A track tensioner's steel tube, 38.1 mm across, hangs on two cranks near its front. Its tail must be steadied by a post, yet stay free to move as the suspension works. This part sits between tube and post.

- Post: steel plate 4.76 mm thick with a 45 mm hole. Its rear face is free. Its front face is free down to 24.5 mm below the hole's centre, where the bend to its foot begins.
- The tube slides about 41 mm along its axis and rocks by up to half a degree.
- Load across the tube: up to 1.45 kN, when the vehicle backs hard.
- It lies open to mud and water, and nobody will grease it.
- It must stay in the post in both directions, and be replaceable without harming the post.
- 400 a year.

Nobody greases it, so the material must slide dry on steel and hardly swell in water: acetal. At 400 a year it is turned from bar and needs no mould.

The bore is 38.7 mm, 0.6 over the tube, and the bush is 14 mm long. That play lets the tube rock by more than 2 degrees, so it can't jam at half a degree. The pressure is 1,450 / (38.1 x 14) = 2.7 MPa, which is modest for acetal.

A 48 mm flange, 3 thick, stops it on the post's front face, and clears the bend below by 0.5 mm. Behind the post, a groove takes a standard 45 mm circlip with 0.2 mm to spare, so the bush comes out with pliers. The body is 44.9 mm, an easy fit in the hole. Under the groove 1.9 mm of wall remains.

CAD program (build123d, mm):

```python
"""Guide bush."""

from build123d import *

PLATE = 4.76
SHAFT_CLIPS = {15: (14.3, 1, 1.1), 16: (15.2, 1, 1.1), 20: (19, 1.2, 1.3), 45: (42.5, 1.75, 1.85)}  # DIN 471
GUIDE_D = 38.1
GUIDE_BUSH, GUIDE_BUSH_FLANGE, GUIDE_PLAY = (45, 14), (48, 3), 0.6  # diameters and lengths; the tube's tail slides and rocks in it


def outline(corners):
    """A face with straight sides. A corner is (x, y) or a Vector, or (corner, radius) if it is rounded."""
    corners = [c if isinstance(c, tuple) and isinstance(c[0], (tuple, Vector)) else (c, 0) for c in corners]
    face = Face(Wire.make_polygon([Vector(p) for p, _ in corners]))
    for point, radius in corners:
        if radius:
            face = face.fillet_2d(radius, [min(face.vertices(), key=lambda v: (Vector(v) - Vector(point)).length)])
    return face


def section(corners):
    """A half section for revolving about z, from (radius, z) corners."""
    return Plane.XZ * outline(corners)


BUSH_CLIP, BUSH_END, BUSH_BORE = PLATE + 0.2, GUIDE_BUSH[1] - GUIDE_BUSH_FLANGE[1], GUIDE_D + GUIDE_PLAY
BUSH_SEAT = GUIDE_BUSH[0] - 0.1
BUSH_OUTSIDE = [(GUIDE_BUSH_FLANGE[0] / 2, -GUIDE_BUSH_FLANGE[1]), (GUIDE_BUSH_FLANGE[0] / 2, 0), (BUSH_SEAT / 2, 0), (BUSH_SEAT / 2, BUSH_END - 0.5), (BUSH_SEAT / 2 - 0.5, BUSH_END)]

groove, _, wide = SHAFT_CLIPS[GUIDE_BUSH[0]]
with BuildPart() as bush:
    revolve(section([(BUSH_BORE / 2, -GUIDE_BUSH_FLANGE[1]), *BUSH_OUTSIDE, (BUSH_BORE / 2, BUSH_END)]))
    with BuildSketch(Plane.XY.offset(BUSH_CLIP)):
        Circle(GUIDE_BUSH[0] / 2 + 1)
        Circle(groove / 2, mode=Mode.SUBTRACT)
    extrude(amount=wide, mode=Mode.SUBTRACT)

result = bush.part
```
